A loose steel pin, 6 mm thick and 65 mm long, drops into a trailer's tailgate latch and is pulled out by hand. This part is its handle, and also stops it from falling through. It rests on the latch block, whose top is the datum; below that, 58 mm of pin must stay free. The hole in the block is 6.4 mm. A plywood rim runs past the pin: its edge is 8 mm from the pin's axis and its top 3 mm above the datum. A pull of up to 67 N can occur if the load leans on the gate. Rain and gritty fingers; ten a year.

Fingers want a wide head, but the rim is only 8 mm from the axis. I therefore lift the head over it. A neck of 10 mm diameter clears the rim's edge by 3 mm and is 3.6 mm high, so the 20 mm head passes 0.6 mm above the rim's top. The neck also covers the 6.4 mm hole and stops the pin.

The head is 5 mm thick. From below, a bore of 6.3 mm takes 7 mm of the pin, which leaves 58 mm free and a 1.6 mm roof. Glued there, the pin has 130 mm² of surface; 67 N loads it with 0.5 MPa.

I print it solid in PETG, standing on its head, so that the widest face is on the bed and the bore opens upwards. The head's upper edge has a 0.5 mm chamfer. A flat head this small is poor to grip at 67 N, so the gate should be unlatched before the load leans on it.

The model, in FreeCAD:

```python
"""Latch knob. Glued on the steel latch pin."""

import FreeCAD as App
import Part
from FreeCAD import Vector

RUN = 0.3  # added to the pin's diameter for its bore, as room for the glue
LEAD, EDGE = 0.5, 0.3  # lead-in chamfers, large and small
LATCH_PIN_D = 6
LATCH_HEAD_D = 20
LATCH_HEAD_H = 5
LATCH_NECK_D = 10
LATCH_NECK_H = 3.6
LATCH_PIN_SEAT = 7


def facing(point, way):
    """A place whose z axis points this way."""
    return App.Placement(Vector(*point), App.Rotation(Vector(0, 0, 1), Vector(*way)))


def bore(shape, places, d, depth, lead=LEAD):
    """Holes with a lead-in, from each place down its z axis."""
    for place in places:
        hole = Part.makeCylinder(d / 2, depth, Vector(0, 0, -depth))
        if lead:
            hole = hole.fuse(Part.makeCone(d / 2, d / 2 + lead, lead, Vector(0, 0, -lead)))
        shape = shape.cut(hole.transformed(place.toMatrix()))
    return shape.removeSplitter()


neck = Part.makeCylinder(LATCH_NECK_D / 2, LATCH_NECK_H)
head = Part.makeCylinder(LATCH_HEAD_D / 2, LATCH_HEAD_H, Vector(0, 0, LATCH_NECK_H))
top = LATCH_NECK_H + LATCH_HEAD_H
head = head.makeChamfer(LEAD, [e for e in head.Edges if abs(e.CenterOfMass.z - top) < 1e-6])
p = neck.fuse(head).removeSplitter()
p = bore(p, [facing((0, 0, 0), (0, 0, -1))], LATCH_PIN_D + RUN, LATCH_PIN_SEAT, EDGE)

result = p
Part.show(result)
```
